A servo motor's rotor of 6.4 kg turns at 4,500 rpm and must be balanced to G2.5, but its magnets and thin laminations can't be drilled, so each end of the 180 mm stack needs a piece that can give up metal. It sits on the shaft's 34.98 mm seat; in front, a 40 mm collar stands 5 mm ahead of the stack, and behind, the seat runs on for 6 mm. The shaft's key ends inside the stack, and the finished rotor must pass a 75 mm stator bore. 5,000 a year.

G2.5 at 4,500 rpm allows 2.5 / 471 = 0.0053 mm of offset, or 34 g·mm on 6.4 kg. One hole 5 mm wide and 3 deep, 23 mm from the axis, takes out about 11 g·mm of steel, so the correction can be made in steps well under that limit. Aluminium would need three times the holes.

The holes alone can't give up enough, though. The stack's only key stands 2 mm out of the shaft, in one of six keyways, and the other five stay empty. That is 5 x 2 x 178 mm of steel, 14 g at 18.5 mm from the axis: 258 g·mm, or 129 for each ring. Twelve holes, 15 degrees apart round half a ring, take out only about 80. So the ring is 64 mm outside and has a flat 27 mm from the axis, which is set over the key. The flat takes out about 133 g·mm and leaves the holes for what the drill has to correct.

The ring fills the 5 mm between collar and stack, and the same ring serves behind. Its bore is 35 mm, a sliding fit that is bonded. As the key stops short, it needs no keyway. At 64 mm outside it stays 5.5 mm inside the stator bore all round. In front, where the collar covers it out to 20 mm from the axis, it has an 11.5 mm wide land for the drill, which narrows to 6.5 mm at the flat.

It is turned from S235 tube and the flat is milled, with the edges of both faces chamfered 0.5 mm. Nothing here asks for a harder steel, and a soft one drills quickly on the balancing machine.

The part in CadQuery (millimetres):

```python
"""Balance ring."""

import cadquery as cq

CORE_BORE = 35
BALANCE_D, BALANCE_T = 64, 5  # a ring at each end of the stack, drilled as the rotor needs for grade G2.5
BALANCE_FLAT = 27  # from the axis; the flat is set over the rotor's key and makes up for its weight
BALANCE_OUTSIDE = [(BALANCE_D / 2 - 0.5, 0), (BALANCE_D / 2, 0.5), (BALANCE_D / 2, BALANCE_T - 0.5), (BALANCE_D / 2 - 0.5, BALANCE_T)]
FLAT_SIDE = [(BALANCE_FLAT - 0.5, 0), (BALANCE_FLAT, 0.5), (BALANCE_FLAT, BALANCE_T - 0.5), (BALANCE_FLAT - 0.5, BALANCE_T)]


def turn(points):
    return cq.Workplane("XZ").polyline(points).close().revolve(360, (0, 0, 0), (0, 1, 0))


def to_radius(points, r):
    """Closes a turned outline against the radius r."""
    return [(r, points[0][1]), *points, (r, points[-1][1])]


def bore(r, length, edge=0.5):
    return turn(to_radius([(r + edge, 0), (r, edge), (r, length - edge), (r + edge, length)], 0))


flat = cq.Workplane("XZ").polyline(to_radius(FLAT_SIDE, BALANCE_D)).close().extrude(BALANCE_D, both=True)

result = turn(to_radius(BALANCE_OUTSIDE, 0)).cut(bore(CORE_BORE / 2, BALANCE_T)).cut(flat)
```
